Under a food hopper lies a shaken tray, which is the hopper's floor and moves the product forward into conveyor buckets. Measure from the middle of the floor's back edge. The hopper's outlet, 200 mm wide, hangs 3 mm above the floor from 9 to 544 mm forward; its skirts run on to 629 mm and widen to 276 mm at 83 mm height. A gate lets layers up to 83 mm deep through. The floor must reach past a guard's edge at 608 mm. A sloping back plate closes the rear at 45 degrees, and a 140 mm wide channel is welded under the middle. The tray moves 1.8 mm at 50 Hz, forward and 20 degrees up, with 200 N of product on it. It is wiped clean in place; 200 are made a year.

A smooth trough with no seam in the floor is easiest to wipe, so the tray is one sheet of 1.5 mm stainless 304, laser-cut and bent four times. The floor is 638 mm long and carries the product 30 mm past the guard's edge.

It is 330 mm wide inside, which leaves 65 mm beside the outlet. The sides lean out to 410 mm and stand 99.5 mm high, above the deepest layer of 83 mm. Their top edges turn out 12 mm to stiffen them. An inside radius of 4 mm at the floor leaves no sharp corner for crumbs.

The rear ends of the sides are cut at 45 degrees for the back plate. At the front the sides run 40 mm further than the floor at the top, and so still guide the product as it falls. The stroke lifts the floor by only 0.3 mm from its middle position, so it stays clear of the hopper.

The part in FreeCAD (millimetres):

```python
"""Tray. Its origin is the middle of the floor's back edge."""

from math import atan2, degrees, tan
import FreeCAD as App
import Part
from FreeCAD import Vector

TRAY_T = 1.5
TRAY_FLOOR, TRAY_TOP, TRAY_HALVES, TRAY_RIM, TRAY_R = 482.5, 582, (165, 205), 12, 4
TRAY_FLOOR_XS, TRAY_TOP_XS = (590, 1228), (550, 1327)


def left_of(way):
    return Vector(0, -way.z, way.y).normalize()


def polygon_face(points):
    return Part.Face(Part.makePolygon(points + points[:1]))


def folded(path, t, spans, radius):
    """Sheet that lies to the left of a (y, z) path seen from +x, bent at each corner. spans: for each leg the (from, to) along x at both ends."""
    points = [Vector(0, y, z) for y, z in path]
    ways = [(b - a).normalize() for a, b in zip(points, points[1:])]
    turns = [0, *(atan2(u.cross(v).x, u.dot(v)) for u, v in zip(ways, ways[1:])), 0]
    radii = [radius + t if turn > 0 else -radius for turn in turns]
    setbacks = [r * tan(turn / 2) for r, turn in zip(radii, turns)]

    def edge(leg, run):
        share = run / (points[leg + 1] - points[leg]).Length
        return [points[leg] + ways[leg] * run + Vector(a + (b - a) * share, 0, 0) for a, b in zip(*spans[leg])]

    pieces = []
    for k, way in enumerate(ways):
        start, end = edge(k, setbacks[k]), edge(k, (points[k + 1] - points[k]).Length - setbacks[k + 1])
        pieces.append(polygon_face(start + end[::-1]).extrude(left_of(way) * t))
        if turns[k + 1]:
            onward = edge(k + 1, setbacks[k + 1])
            low, high = (Vector(x, end[0].y, end[0].z) for x in (max(end[0].x, onward[0].x), min(end[1].x, onward[1].x)))
            section = polygon_face([low, high, high + left_of(way) * t, low + left_of(way) * t])
            axis = Vector(1 if turns[k + 1] > 0 else -1, 0, 0)
            pieces.append(section.revolve(low + left_of(way) * radii[k + 1], axis, abs(degrees(turns[k + 1]))))
    return pieces[0].multiFuse(pieces[1:]).removeSplitter()


TRAY_AT = Vector(TRAY_FLOOR_XS[1], 0, TRAY_FLOOR)
TRAY_RISE = Vector(TRAY_TOP_XS[1], 0, TRAY_TOP) - TRAY_AT

(low, high), rise = TRAY_HALVES, TRAY_RISE.z
floor, top = (tuple(x - TRAY_AT.x for x in xs) for xs in (TRAY_FLOOR_XS, TRAY_TOP_XS))
tray = folded(
    [(high + TRAY_RIM, rise), (high, rise), (low, 0), (-low, 0), (-high, rise), (-high - TRAY_RIM, rise)],
    TRAY_T,
    [(top, top), (top, floor), (floor, floor), (floor, top), (top, top)],
    TRAY_R,
)

result = tray
Part.show(result)
```
